Inside the drives of a small cleaning robot, this double gear slows the motor by 3:1 per stage. It spins freely on a fixed steel pin of 2.5 mm, in a closed, greased case. Each robot has six, so we need 120,000 a year.

Measured along the pin from the supporting post, the free space is 7.3 mm. In the lower half it drives a gear of 42 teeth, module 0.5, 3 mm wide, profile shift −0.3. In the upper half it is driven by a 14-tooth pinion, 4 mm wide, shift +0.3. Both neighbours are 14 mm from the pin.

The hardest-worked position sees 48 N on the lower teeth and 16 N on the upper ones when a wheel jams. In steady work these are 19 N and 6 N. The fastest position turns at about 780 rpm. No one will ever open the case to oil it.

At 14 mm centres and module 0.5, the neighbours call for a 14-tooth pinion below and a 42-tooth wheel above. I make them one piece, so no joint has to carry the torque.

With 48 N over 3 mm of width and a form factor of 0.3, the pinion's teeth see 48/(3 x 0.5 x 0.3) = 107 MPa. Acetal would fail, so I take hardened sintered steel. At 120,000 a year pressing also beats cutting the teeth, and the shape suits it: two straight steps and a through bore.

A 14-tooth pinion would be undercut, so its profile is shifted by +0.3, and the wheel's by −0.3.

The 2.6 mm bore runs straight on the pin. Steady load is 25 N/(2.5 x 7 mm), about 1.4 MPa, and oil held in the pores lubricates it for life. The pinion is 4 mm high and the wheel 3 mm, leaving 0.3 mm of end play.

The part in build123d (millimetres):

```python
"""Slow cluster. Hardened; the oil in its pores makes it its own bearing, at 780 rpm and 1.5 MPa at most."""

import math
from build123d import *

SIDES = (-1, 1)  # the two flanks of a tooth
DRAFT = 1
MODULE = 0.5
PINION_TEETH = 14
WHEEL_TEETH = 42
SHIFT = 0.3
BACKLASH = 0.05
FACE = 3
PINION_FACE = 4
CLUSTER_BORE = 2.6


def polar(r, degrees):
    return r * math.cos(math.radians(degrees)), r * math.sin(math.radians(degrees))


def peg(x, y, d, tip, root, draft=DRAFT):
    """A round boss or core pin of diameter d at the height tip, which widens by its draft toward root."""
    plane = Plane((x, y, tip), z_dir=(0, 0, root - tip))
    if not draft:
        return Solid.make_cylinder(d / 2, abs(root - tip), plane)
    return Solid.make_cone(d / 2, d / 2 + abs(root - tip) * math.tan(math.radians(draft)), abs(root - tip), plane)


def teeth(count, shift, backlash=BACKLASH):
    """An involute spur gear's outline, pressure angle 20 degrees, with a tooth on +x."""
    angle, pitch_r = math.radians(20), MODULE * count / 2
    base, tip, root = pitch_r * math.cos(angle), pitch_r + MODULE * (1 + shift), pitch_r - MODULE * (1.25 - shift)
    involute = lambda a: math.tan(a) - a
    thick = MODULE * (math.pi / 2 + 2 * shift * math.tan(angle)) - backlash
    half = lambda r: math.degrees(thick / (2 * pitch_r) + involute(angle) - involute(math.acos(min(base / r, 1))))
    radii, edges = [root + (tip - root) * k / 5 for k in range(6)], []
    for middle in (360 * k / count for k in range(count)):
        rising, falling = ([polar(r, middle + s * half(r)) for r in radii] for s in SIDES)
        edges += [
            Edge.make_spline(rising),
            Edge.make_three_point_arc(rising[-1], polar(tip, middle), falling[-1]),
            Edge.make_spline(falling[::-1]),
            Edge.make_three_point_arc(falling[0], polar(root, middle + 180 / count), polar(root, middle + 360 / count - half(root))),
        ]
    return Face(Wire(edges))


bore = CLUSTER_BORE
backlash = BACKLASH

with BuildPart() as part:
    extrude(teeth(PINION_TEETH, SHIFT, backlash), PINION_FACE)
    extrude(Pos(Z=PINION_FACE) * teeth(WHEEL_TEETH, -SHIFT, backlash), FACE)
    add(peg(0, 0, bore, 0, PINION_FACE + FACE, 0), mode=Mode.SUBTRACT)

result = part.part
```
